At each end of a gantry's two rails, a light box extension holds a shock absorber that catches the gantry. This part closes the extension, bolts it to the rail and carries the absorber.

Heights are from the floor, widths from the rail's middle.

- Rail's end collar: 410 mm wide, 30 to 230 mm high, four M12 at ±180 mm, 100 and 195 mm high.
- Extension: 300 x 300 mm box, 85 to 385 mm high, welded on.
- Absorber: 42 mm tube through the plate, axis 354 mm high and 55 mm to the rail's outer side; flange 84 x 50 mm, two M8 at ±32 mm.
- It absorbs 1,300 J in 75 mm, pushing away from the rail.
- Nothing may stand above the rail's cover at 385 mm.
- 160 a year; left and right ends should not need different parts.

Absorbing 1,300 J over 75 mm means at least 17.3 kN, applied well above the bolts. Tipping about the plate's lower edge, that is 17.3 kN x 324 mm = 5.6 kN m, which puts about 14 kN in each upper M12. A good M12 bolt holds that.

The plate is S235, laser-cut, and finishes 19.5 mm thick. It follows its neighbours: 410 mm wide where it meets the collar, then 300 mm wide up to 385 mm to cover the end of the box. The box backs the edges of that upper part.

There are two absorber positions, 55 mm either side of the middle, each with a 43 mm hole and two M8 threads. Only one is used, but the plate becomes symmetrical and fits all four rail ends. Its joint face is ground, and its holes drilled and tapped, after welding and stress relief, so the extension lines up with the rail.

CAD program (CadQuery, mm):

```python
"""Stop plate."""

import cadquery as cq


def paired(*values):
    return sorted({sign * v for v in values for sign in (-1, 1)})


def grid(xs, ys):
    return [(x, y) for x in xs for y in ys]


def moved(points, dx, dy):
    return [(x + dx, y + dy) for x, y in points]


CLEAR = {3: 3.4, 4: 4.5, 5: 5.5, 6: 6.6, 8: 9, 10: 11, 12: 13.5, 16: 17.5, 24: 26}  # ISO 273
GRIND = 0.5  # off each ground or skimmed face
X_BUFFER_D = 42
X_BUFFER_SCREWS = grid(paired(32), (0,))
RAIL_BOX_W = 300  # EN 10219 hollow section
COLLAR_T, COLLAR_W, COLLAR_Z = 20 - GRIND, 410, (30, 230)
COLLAR_HOLES = grid(paired(180), (100, 195))
X_GUIDE_V = 55
X_COVER_Z = (232, 385)
X_BUFFER_Z = 354


def symmetric(half):
    return [*half, *[(-x, y) for x, y in reversed(half)]]


def make_stop_plate():
    half, (bottom, top) = RAIL_BOX_W / 2, COLLAR_Z
    buffers = grid(paired(X_GUIDE_V), [X_BUFFER_Z])
    screws = [point for at in buffers for point in moved(X_BUFFER_SCREWS, *at)]
    return (
        cq.Workplane("XY")
        .polyline(symmetric([(COLLAR_W / 2, bottom), (COLLAR_W / 2, top), (half, top), (half, X_COVER_Z[1])]))
        .close()
        .extrude(COLLAR_T)
        .edges("|Z")
        .fillet(10)
        .faces(">Z")
        .workplane(origin=(0, 0, 0))
        .pushPoints(COLLAR_HOLES)
        .hole(CLEAR[12])
        .pushPoints(buffers)
        .hole(X_BUFFER_D + 1)
        .pushPoints(screws)
        .hole(8)
    )


result = make_stop_plate()
```
